- Leads the load at the end of a drone's wing joiner into the spar; one in each wing, 400 a year.
- The joiner is a carbon tube of 25 mm outside diameter. Datum: its axis, with x measured from the aircraft's middle. The tube ends at x 400.
- The spar's web is a flat plywood sheet, 2 mm thick, standing upright ahead of the tube. Its rear face is 19.8 mm from the axis at x 376 and 14.6 mm at x 400, so it closes in at 12.2°.
- The web is free of holes from x 335 to 450, and at least 50 mm high there. It is not centred on the axis: at x 436 it reaches 18 mm below it and 36 mm above.
- Worst load: 440 N upward at x 388, in an 18 g pull-out.
- It sits inside the closed wing and is never serviced.

A round tube has to meet a flat sheet at 12.2°, and 400 a year would not pay for a mould. Sintered nylon gives the slanted form directly.

A sleeve 24 mm long and 29 mm across surrounds the tube's end. Its 25.3 mm bore leaves 0.15 mm all round for glue, and a small countersink at the mouth helps the tube in. The load acts across the tube, so 440 N bears on 25 × 24 = 600 mm², at 0.73 MPa.

A solid block, 22 mm high, joins the sleeve to a flange on the web. The flange is 2.5 mm thick, 34 mm high and runs on to x 436, past the tube's end. That gives about 2,090 mm² of glue, sheared at 0.21 MPa on average.

The weak spot is the twist. The tube's axis is 16.8 mm from the web, square to it, so the load twists the shoe with 440 N × 16.8 mm = 7.4 N m. Past the tube's end, and above and below the block, the flange is too thin to help. If the tube takes none of the twist, the glue at the block's upper or lower edge is pulled at 7,400 / (24.6 × 22² / 6) = 3.7 MPa. So the nylon is roughened and glued with epoxy, and a sample shoe on a piece of web must carry 440 N at the tube's axis before the first series is built.

The shape is the same above and below the axis, so turning it over fits it to the other wing.

CAD program (CadQuery, mm):

```python
"""Joiner shoe. Leads the joiner's end load into the spar web."""

import math
import cadquery as cq

HALF_SPAN = 1000
ROOT_LE, ROOT_CHORD = 745, 720
TIP_LE, TIP_CHORD = 378, 215
BOND = 0.15
SPAR_AT = 0.3
CAP_W = 10
WEB = 2
JOINER_Y = 421
JOINER_D = 25
SHOE_X, SHOE_LENGTH, SHOE_H = 376, 24, 34
SWEEP = math.degrees(math.atan((ROOT_LE - TIP_LE - SPAR_AT * (ROOT_CHORD - TIP_CHORD)) / HALF_SPAN))


def chord(x):
    return ROOT_CHORD + (TIP_CHORD - ROOT_CHORD) * abs(x) / HALF_SPAN


def station(x, share):
    """Y of the point that lies this share of the chord behind the leading edge."""
    return ROOT_LE + (TIP_LE - ROOT_LE) * abs(x) / HALF_SPAN - share * chord(x)


def face(x):
    return station(x, SPAR_AT) - (CAP_W / 2 + WEB + 0.05) / math.cos(math.radians(SWEEP)) - JOINER_Y


end, toe, half = SHOE_X + SHOE_LENGTH, SHOE_X + 60, SHOE_H / 2

barrel = cq.Workplane("YZ", origin=(SHOE_X, 0, 0)).circle((JOINER_D + 4) / 2).extrude(SHOE_LENGTH)
block = (
    cq.Workplane("XY")
    .polyline([(SHOE_X, 0), (end, 0), (end, face(end)), (SHOE_X, face(SHOE_X))])
    .close()
    .extrude(11, both=True)
)
plate = (
    cq.Workplane("XY")
    .polyline([(SHOE_X, face(SHOE_X) - 2.5), (toe, face(toe) - 2.5), (toe, face(toe)), (SHOE_X, face(SHOE_X))])
    .close()
    .extrude(half, both=True)
)

mouth = cq.Plane(origin=(SHOE_X, 0, 0), xDir=(0, 1, 0), normal=(-1, 0, 0))
result = (
    barrel.union(block)
    .union(plate)
    .copyWorkplane(cq.Workplane(mouth))
    .pushPoints([(0, 0)])
    .cskHole(JOINER_D + 2 * BOND, JOINER_D + 1.6, 90, depth=SHOE_LENGTH)
)
```
